Owners need a place for their fingertips on the side of a dock, to steady it or slide it along the floor. Datum: the dock's centre on the floor; x to that side, y back, z up, in mm.

The shell's outer face is at x 159.5, leaning in by 0.55°, and its wall is 2.8 thick. The opening is 47.3 × 72.3 with rounded corners, centred at y 44.5, z 182. The part goes in from inside the shell before the dock is closed.

Inside, a dust tub's wall stands at x 141. A clear 1 mm pane, 35 × 52, closes the bottom of the recess from behind, centred at y 45, z 182.5. Sliding the 3.4 kg dock takes about 20 N. It shows, so it has to match the white shell. 300,000 a year.

Fingertips need some depth, but the tub is close behind. A recess 8.5 mm deep, with a rim of 1.6 mm for the pane, ends at x 149.4. The pane then still clears the tub by 7 mm.

ABS matches the shell in colour and glues well to it. Injection moulding gives the shape in one piece.

The body fills the opening with 0.15 mm a side and lies flush with the leaning face. A flange 3 mm wider all round bears on the inside of the wall. It gives the glue an area and stops the part from being pulled out.

The flanks slope by 38 to 53°, so the mould opens without slides and dust doesn't collect in corners. The price is that fingers can't hook behind an edge: it serves to push and steady, not to lift. The floor has a 30 × 47 mm opening for the pane.

The part in CadQuery (millimetres):

```python
"""Side grip. A sunk pocket in the dock's side, with a window onto the bag's tub."""

import math
import cadquery as cq

DOCK_WIDE = 320
DOCK_DEEP = 210
DOCK_WALL = 2.8
DOCK_DRAFT = 0.55  # the upright walls lean in by this
DOCK_Z = 7
SHOULDER_Z = 256.4
GRIP_Y, GRIP_Z, GRIP_DEEP = (21, 68), (146, 218), 8.5


def block(x0, x1, y0, y1, r):
    return (
        cq.Sketch()
        .push([((x0 + x1) / 2, (y0 + y1) / 2)])
        .rect(x1 - x0, y1 - y0)
        .reset()
        .vertices()
        .fillet(r)
        .reset()
    )


def grown(box, by):
    return box[0] - by, box[1] + by, box[2] - by, box[3] + by


def pull(sketch, a, b):
    """A sketch in (y, z), extruded across X from a to b."""
    return cq.Workplane("YZ", origin=(a, 0, 0)).placeSketch(sketch).extrude(b - a)


def dock_lean(z):
    """How far the wall stands inside the dock's outline at a height."""
    return (z - (DOCK_Z + SHOULDER_Z) / 2) * math.tan(math.radians(DOCK_DRAFT))


def dock_body(inset=0):
    """The dock's body behind its flat, leaning side."""
    x = DOCK_WIDE / 2 - inset
    return (
        cq.Workplane("XZ")
        .polyline([
            (0, DOCK_Z),
            (x - dock_lean(DOCK_Z), DOCK_Z),
            (x - dock_lean(SHOULDER_Z), SHOULDER_Z),
            (0, SHOULDER_Z),
        ])
        .close()
        .extrude(DOCK_DEEP / 2, both=True)
    )


def grip_plan(inset=0):
    return block(*grown((*GRIP_Y, *GRIP_Z), -inset), 7 - inset)


def floor(more):
    return block(*grown((GRIP_Y[0] + 9, GRIP_Y[1] - 8, GRIP_Z[0] + 13, GRIP_Z[1] - 12), more), 2 + more)


def funnel(rows):
    """A ruled loft through plans in (y, z), each at its x."""
    rings = [plan.moved(cq.Location(cq.Vector(0, 0, x))) for x, plan in rows]
    return cq.Workplane("YZ").placeSketch(*rings).loft(ruled=True)


face = DOCK_WIDE / 2 - dock_lean(sum(GRIP_Z) / 2)

grip = (
    funnel([(face - DOCK_WALL, grip_plan()), (face - GRIP_DEEP - 1.6, floor(2.5))])
    .union(pull(grip_plan(), face - DOCK_WALL - 1, face + 1).intersect(dock_body()))
    .union(pull(grip_plan(-3), face - DOCK_WALL - 1.8, face).intersect(dock_body(DOCK_WALL)))
    .cut(funnel([(face + 1, grip_plan(0.5)), (face - GRIP_DEEP, floor(0))]))
    .cut(pull(floor(0), face - 14, face - GRIP_DEEP))
)

result = grip
```
